A plastic box covers the backup battery on the side of a robot and must be sealed against dust and splashes where it meets a flat, painted steel panel. The box has a flange of 102 x 196 mm round an inside of 75 x 185 mm, and four M4 screws hold it at ±45 mm across and ±60 mm along from its centre. The battery is changed from time to time, so the seal must bear being opened and closed again; 300 are needed a year.

Both faces are flat, so a sheet of 2 mm that is pressed to 1.6 mm, a fifth of its thickness, seals them. Solid NBR, the material chosen, does not get there: at 60 Shore A it asks for at least 0.9 MPa, which on 6000 mm2 is 5.4 kN, or 1.35 kN a screw. Under a 7 mm screw head that puts 60 MPa on the plastic flange, more than it bears for long. Before the piece is made, the material must be changed to soft closed-cell sponge rubber, also 2 mm thick. It asks for less than 0.1 MPa, or 150 N a screw, and the screws are turned only until the gap is 1.6 mm. It springs back when the box is taken off, and can be used again.

The outline follows the flange and the window follows the inside of the box, so no edge hangs into the battery's room. The long sides are 13.5 mm wide and hold the 4.5 mm screw holes, with rubber on both sides of each.

The short ends are only 5.5 mm wide and lie 38 mm beyond the nearest screws. They depend on the stiffness of the flange and are the first place to check for leaks. The piece is die-cut from sheet in one stroke.

The model, in FreeCAD:

```python
"""Battery gasket."""

import FreeCAD as App
import Part
from FreeCAD import Vector

GASKET = 2
CLEAR = {3: 3.4, 4: 4.5, 5: 5.5, 6: 6.6, 8: 9, 10: 11, 12: 13.5, 16: 17.5, 20: 22}
HATCH_W = 102
CELL_BOX, CELL_BOX_RIM, CELL_BOX_WALL = (80, 190, 44), (HATCH_W, 196), 2.5
CELL_BOX_SCREWS = [(a * 45, b * 60) for a in (-1, 1) for b in (-1, 1)]


def centred(width, height, radius, thickness):
    """A plate centred on the origin, standing on z = 0, with rounded corners."""
    box = Part.makeBox(width, height, thickness, Vector(-width / 2, -height / 2, 0))
    uprights = [e for e in box.Edges if e.BoundBox.ZLength > thickness / 2]
    return box.makeFillet(radius, uprights)


CELL_ROOM = (CELL_BOX[0] - 2 * CELL_BOX_WALL, CELL_BOX[1] - 2 * CELL_BOX_WALL, 4)
corners = (*CELL_BOX_RIM, 6)
thickness = GASKET
holes = [(CLEAR[4], CELL_BOX_SCREWS)]
windows = [CELL_ROOM]

plate = centred(*corners, thickness)
for d, places in holes:
    for x, y in places:
        plate = plate.cut(Part.makeCylinder(d / 2, thickness + 2, Vector(x, y, -1)))
for window in windows:
    plate = plate.cut(centred(*window, thickness + 2).translated(Vector(0, 0, -1)))

result = plate
Part.show(result)
```
